A soldering head is clamped on a robot's 20 mm tool shaft, and this is the removable half of the clamp. Take the shaft's axis as datum, with y toward this half. Between clamp and shaft lies an insulating bush, 24 mm outside, with a 5 mm slot that faces +y. The fixed half is 15 mm high, ends at y = −0.5 mm and has M4 threads along y at x = −16, 17 and 26 mm. It rises again beside this half from x = 32 mm. Through the bush's slot, an M4 × 8 screw with an insulating point must press into a conical seat in the shaft's flat, at x = 0 and mid-height, 9 mm from the axis. The joint carries 12 N m when the tool turns sharply. Four hundred a year are wanted.

To hold 12 N m by friction at the shaft's 10 mm radius, with a coefficient of 0.15 on two sides, the clamp needs 4 kN in all. The single screw at x = −16 is nearer the axis than the pair on the other side, which lies at 21.5 mm on average, so it must give 2.3 kN and the pair 1.7 kN together. One M4 screw can give that, so the single screw is enough against the pair.

I mill the cap from 6061 flat bar, 52 × 15.5 × 15 mm, and anodise it. For the screw holes it is stood on its split face. That face stops at y = 0.5 mm, which leaves a 1 mm gap to the fixed half, so the screws load the bush and not the two faces.

The screw heads are sunk 4.5 mm. Over the bore 4 mm of metal remains, which gives the pointed screw more than five turns of thread. A 1.5 mm chamfer adds room at the inside corner of the fixed half.

The part in CadQuery (millimetres):

```python
"""Clamp cap. The shaft's axis is x = y = 0, and the cap's underside lies at z = 146."""

import cadquery as cq

CLEAR = {3: 3.4, 4: 4.5, 5: 5.5, 6: 6.6, 8: 9}
COUNTERBORE = {3: (6.2, 3.5), 4: (7.5, 4.5), 5: (9.5, 5.3)}

CLAMP_X = (-21, 49)
CLAMP_HALF = 16
CLAMP_Z = (146, 161)
CAP_END = 31
CLAMP_GAP = 1
BUSH_D = 24
CLAMP_MID, CLAMP_SCREWS = sum(CLAMP_Z) / 2, (-16, 17, 26)

outline = [
    (CLAMP_X[0], CLAMP_GAP / 2),
    (CAP_END - 1.5, CLAMP_GAP / 2),
    (CAP_END, CLAMP_GAP / 2 + 1.5),
    (CAP_END, CLAMP_HALF),
    (CLAMP_X[0], CLAMP_HALF),
]
screw_face = cq.Workplane(
    cq.Plane(origin=(0, CLAMP_HALF, CLAMP_MID), xDir=(1, 0, 0), normal=(0, 1, 0))
)

cap = (
    cq.Workplane("XY", origin=(0, 0, CLAMP_Z[0]))
    .polyline(outline)
    .close()
    .extrude(CLAMP_Z[1] - CLAMP_Z[0])
    .moveTo(0, 0)
    .circle(BUSH_D / 2)
    .cutThruAll()
    .copyWorkplane(screw_face)
    .pushPoints([(x, 0) for x in CLAMP_SCREWS])
    .cboreHole(CLEAR[4], *COUNTERBORE[4])
    .copyWorkplane(screw_face)
    .pushPoints([(0, 0)])
    .hole(4, 4.5)
)

result = cap
```
